A drone's arm swings by hand on a vertical pivot and must click into place folded and open. Your part makes the click.

Measure from the pivot's axis and from the seam between the shells. The arm's round root has its top at height 5.75. In it are two radial V notches, 90° and 1 mm deep, centred 7 mm from the axis and 2.2 mm long. Above is the cover's ceiling at 8.15. From that ceiling the boss of the screw that ties the shells hangs down to the seam, 23.2 mm from the axis; it is 3.7 mm across at its lower end and widens upward at 0.6° a side. Two guides, 6.2 mm apart, stand 8 to 11.5 mm from the axis. Arm and cover are ABS. Keep above height 2, where leads pass.

The rotor twists the arm with up to 7 N mm, and that must never free it. A hand should, at 40 to 90 N mm. It sees some thousands of folds, in sun and frost. 600,000 a year.

Between the ceiling and the arm there is only 2.4 mm, so I use a flat leaf pressed on the boss. Acetal springs back well, slides on the arm without grease, and lets sleeve, leaf and nose be one moulding.

The sleeve's bore is 0.08 mm under the boss and follows its taper. The leaf is 6 mm wide, 0.1 mm clear of each guide. It tapers from 1.7 mm at the sleeve to 0.8 mm at the tip. At 1.7 mm throughout, the tip would strike the ceiling as the nose climbs out.

The nose is a 90° wedge with a 0.7 mm radius. In a notch the leaf is bent 0.2 mm; on the root's flat top it is bent 0.91 mm. At about 5.7 N/mm that is 1.1 and 5.2 N. The arm turns hardest where the nose's flank ends and its radius begins to ride over the notch's edge: there the leaf is bent 0.7 mm and presses with 4.0 N. With friction of 0.25 on a 45° flank, leaving a notch takes 4.0 x 1.67 x 7 = 47 N mm. The root stress is 5.2 x 13.2 / 2.89 = 24 MPa, modest for acetal in itself. But the leaf's underside is the stretched side, and a sharp corner where it meets the sleeve would at least double the stress there, too much for thousands of folds. So this corner has a radius of 0.5 mm, which keeps the peak to about 36 MPa.

The model, in FreeCAD:

```python
"""Detent spring. An acetal leaf on the tie screw's boss, drawn as moulded; x from the pivot, z from the seam.
At 5.7 N/mm its nose presses with 1.1 N in a notch and 5.2 N between them; 47 N mm leave a notch."""

import math
import FreeCAD as App
import Part
from FreeCAD import Vector

SKIN = 1.35
DRAFT = 1.0                      # outer walls
RIB_DRAFT = 0.6                  # ribs, bosses, slides
BOSS_D = 3.7
FORK_TOP = 9.5
TIE_R = 23.2
NOTCH_R = 7
NOTCH_DEPTH = 1
NOSE_R, NOSE_LENGTH, PRELOAD = 0.7, 1.7, 0.25          # the leaf's nose, and its bend in a notch if the arm's top lay at ARM_TOP; the arm rests 0.05 lower, which leaves 0.2
LEAF_W, LEAF_T, LEAF_Z, SLEEVE_D, SLEEVE_BOTTOM = 6, (1.7, 0.8), 5.95, 6, 3      # LEAF_T: at the root and at the nose, which lifts clear of the cover
LEAF_BLEND = 0.5                 # radius between the leaf's stretched underside and the sleeve
ARM_TOP = 5.8


def tan(degrees):
    return math.tan(math.radians(degrees))


def boss(at, root, tip, d, draft=RIB_DRAFT):
    """A round boss, or the pin of a hole, with diameter d at its tip."""
    base, axis, height = Vector(*at, root), Vector(0, 0, tip - root), abs(tip - root)
    if draft:
        return Part.makeCone(d / 2 + height * tan(draft), d / 2, height, base, axis)
    return Part.makeCylinder(d / 2, height, base, axis)


def lead_in(at, mouth, inward, d, size=0.3):
    """The chamfer at a bore's mouth."""
    return boss(at, mouth - inward * 0.1, mouth + inward * size, d, 45)


def vee(tip, top, length, r):
    """A radial ridge or notch with flanks at 45 degrees and a tip rounded with radius r, on the detent's circle."""
    x, half, t = NOTCH_R - length / 2, top - tip, r * math.sqrt(0.5)
    left, right = Vector(x, -t, tip + t), Vector(x, t, tip + t)
    bottom = Vector(x, 0, tip + r * (math.sqrt(2) - 1))
    flanks = Part.makePolygon([right, Vector(x, half, top), Vector(x, -half, top), left])
    return Part.Face(Part.Wire(flanks.Edges + [Part.Arc(left, bottom, right).toShape()]))


def cone(at, z0, z1, r, draft=RIB_DRAFT):
    """A drafted round with radius r at z0."""
    return boss(at, z0, z1, 2 * (r - abs(z1 - z0) * tan(draft)), draft)


LEAF_TIP, LEAF_ROOT = NOTCH_R - NOSE_LENGTH / 2, TIE_R - SLEEVE_D / 2

post, ceiling = (TIE_R, 0), FORK_TOP - SKIN

profile = [(LEAF_TIP, LEAF_Z), (TIE_R, LEAF_Z), (TIE_R, LEAF_Z + LEAF_T[0]), (LEAF_ROOT, LEAF_Z + LEAF_T[0]), (LEAF_TIP, LEAF_Z + LEAF_T[1])]
points = [Vector(x, -LEAF_W / 2, z) for x, z in profile]
spring = Part.Face(Part.makePolygon(points + points[:1])).extrude(Vector(0, LEAF_W, 0))

# the two long edges of the sloping top
edges = [e for e in spring.Edges
         if LEAF_TIP + 1 < e.CenterOfMass.x < LEAF_ROOT - 1 and e.CenterOfMass.z > LEAF_Z + 0.1]
spring = spring.makeChamfer(0.3, edges)

nose = vee(ARM_TOP - NOTCH_DEPTH - PRELOAD, LEAF_Z, NOSE_LENGTH, NOSE_R)
spring = spring.fuse(nose.extrude(Vector(NOSE_LENGTH, 0, 0))).removeSplitter()

# the radius under the leaf's root, as wide as the leaf; its ends dip 0.01 to 0.02 into leaf and sleeve, so that the solids join cleanly
ring, low = SLEEVE_D / 2 + 0.08 + LEAF_BLEND, LEAF_Z + 0.01 - LEAF_BLEND
flare = boss(post, LEAF_Z + 0.5, low, 2 * ring, 0).cut(Part.makeTorus(ring, LEAF_BLEND, Vector(*post, low)))
flare = flare.common(Part.makeBox(5, LEAF_W, 3, Vector(TIE_R - 5, -LEAF_W / 2, LEAF_Z - 2)))
spring = spring.fuse(flare).removeSplitter()

spring = spring.fuse([cone(post, LEAF_Z, z, SLEEVE_D / 2 + 0.1, DRAFT) for z in (ceiling, SLEEVE_BOTTOM)]).removeSplitter()
spring = spring.cut([boss(post, ceiling, 0, BOSS_D - 0.08), lead_in(post, ceiling, -1, BOSS_D)]).removeSplitter()

result = spring
Part.show(result)
```
